This part carries the front end of a belt conveyor's drive shaft and lets a teacher set belt tension and tracking.

Datum: on the deck below the shaft, in the face towards the belt; x points away from the other drum, y outwards, z up. The shaft axis is at z = 82.5. Its self-aligning bearing is 8 x 22 x 7 mm, starts at the datum face and must slide in by hand; the 8 mm shaft runs on to y = 15. A fixed side rail, y = 0 to 8 and z = 45 to 120, ends at x = -19.5 with the support in mid-travel; the lower corner of that end is chamfered by 4 mm. Travel is ±4 mm, set with one hand tool from the +x side while the belt runs. M4 shoulder screws come up through deck slots at x = ±30, y = 7.5.

The belt pulls up to 80 N towards the rail. Stay below z = 121 and within x = 44. Dry classroom; 50 a year.

The fixed rail end is the natural thing to push against, so the support carries its own jack screw. It is a 75 x 15 x 120 mm block of 6061-T6 flat bar. A rebate 22 mm wide and 8 mm deep takes the rail, and its shoulder at x = -15.5 leaves 4 mm to the rail end in mid-travel.

The M5 jack thread is 14 mm long and opens in that shoulder at z = 65. A 5.5 mm hole from the outer edge lets a key reach the screw. It passes 3.75 mm under the bearing seat. The belt's 80 N acts 17.5 mm above the screw and tips the support towards the rail with 1.4 N m. Its weight of about 3 N cannot hold that, so the shoulder screws must: the one at x = 30, 67.5 mm from the foot's inboard edge, takes about 21 N.

The 22 mm seat is 7 mm deep, with a 17 mm relief 1 mm deeper that keeps the inner ring free, and a 9 mm hole for the shaft's end. Seat and rebate are milled from the same face in one holding. Two M4 threads, 12 mm deep, enter the foot.

The part in build123d (millimetres):

```python
"""Front drive support. Here y points towards the belt, against the brief's y: the block lies at y = -15 to 0."""

import math
from collections import namedtuple
from build123d import *

PITCH = {3: 0.5, 4: 0.7, 5: 0.8, 6: 1.0}
CLEAR = {3: 3.4, 4: 4.5, 5: 5.5}
DRILL_POINT = 118
LEAD_IN = 0.4
GRID = 7.5
DECK_THREAD = 12
AXLE_H = 82.5
BEARING_D = 22
BEARING_W = 7
SEAT_D, SEAT_RELIEF_D, SEAT_RELIEF = BEARING_D, 17, 1  # H7: a support slides off its bearing by hand
SUPPORT_W, SUPPORT_H, SUPPORT_T, AXLE_HOLE, SUPPORT_SCREWS = 75, 120, 15, 9, 8 * GRID
RAIL_H, RAIL_T = 75, 8
REBATE_L = 22
REBATE_R = 4
JACK_H = 65
JACK_INSET = 4.75
JACK_THREAD = 14
UP = (0, 0, 1)
LEFT = (-1, 0, 0)
RIGHT = (1, 0, 0)
FRONT = (0, -1, 0)


def pair(span):
    return (-span / 2, span / 2)


def facing(at, way):
    """A place whose z axis points along way."""
    return Plane(origin=at, z_dir=way).location


Drilled = namedtuple("Drilled", "at way d depth tap tap_depth pitch sink reamed", defaults=(0, 0, 0, 0, False))


def tapped(at, way, size, depth, pitch=None):
    """A blind thread; its core hole goes three pitches deeper."""
    pitch = pitch or PITCH[size]
    return Drilled(at, way, size - pitch, depth + 3 * pitch, size, depth, pitch)


def tapped_through(at, way, size, wall, pitch=None):
    pitch = pitch or PITCH[size]
    return Drilled(at, way, size - pitch, wall + 4 * pitch, size, wall + 2 * pitch, pitch)


def half_section(*points):
    """Half the section of a round piece, as radius and height."""
    with BuildSketch(Plane.XZ) as section:
        with BuildLine():
            Polyline(*points, close=True)
        make_face()
    return section.sketch


def drill(holes):
    """Cuts drilled, tapped and countersunk holes into the piece that is being built."""
    for hole in holes:
        r = hole.d / 2
        if hole.tap:
            mouth = [(hole.tap / 2, -1), (hole.tap / 2, hole.tap_depth), (r, hole.tap_depth)]
        elif hole.sink:
            mouth = [(hole.sink / 2, -1), (hole.sink / 2, 0), (r, hole.sink / 2 - r)]
        else:
            mouth = [(r, -1)]
        place = facing(hole.at, hole.way)
        section = half_section((0, -1), *mouth, (r, hole.depth), (0, hole.depth + r / math.tan(math.radians(DRILL_POINT / 2))))
        revolve(place * section, Axis(hole.at, hole.way), mode=Mode.SUBTRACT)


def support_foot_holes(side):
    return [tapped((x, side * SUPPORT_T / 2, 0), UP, 4, DECK_THREAD) for x in pair(SUPPORT_SCREWS)]


def jack_holes(side):
    """The jack screw's thread opens into the rebate; a key reaches it from the outer edge."""
    y, shoulder = side * JACK_INSET, REBATE_L - SUPPORT_W / 2
    return [Drilled((SUPPORT_W / 2, y, JACK_H), LEFT, CLEAR[5], SUPPORT_W - REBATE_L - JACK_THREAD), tapped_through((shoulder, y, JACK_H), RIGHT, 5, JACK_THREAD)]


def support(side, inboard, rebate_depth):
    """Bearing block with a rebate for the side rail at its inboard edge."""
    inner_face = Plane(origin=(0, 0, 0), x_dir=RIGHT, z_dir=FRONT)
    with BuildPart() as block:
        Box(SUPPORT_W, SUPPORT_T, SUPPORT_H, align=(Align.CENTER, Align.MIN, Align.MIN))
        with BuildSketch(inner_face):
            with Locations((inboard * SUPPORT_W / 2, SUPPORT_H)):
                RectangleRounded(2 * REBATE_L, 2 * RAIL_H, REBATE_R)
        extrude(amount=-rebate_depth, mode=Mode.SUBTRACT)
        with Locations(inner_face.location * Pos(0, AXLE_H)):
            CounterBoreHole(SEAT_RELIEF_D / 2, SEAT_D / 2, BEARING_W, BEARING_W + SEAT_RELIEF)  # seat for an 8 x 22 x 7 bearing
            CounterSinkHole(AXLE_HOLE / 2, SEAT_D / 2 + LEAD_IN, counter_sink_angle=90)
        if side < 0:
            mirror(about=Plane.XZ, mode=Mode.REPLACE)
        drill(support_foot_holes(side))
    return block.part


with BuildPart() as block:
    add(support(-1, -1, RAIL_T))
    drill(jack_holes(-1))

result = block.part
```
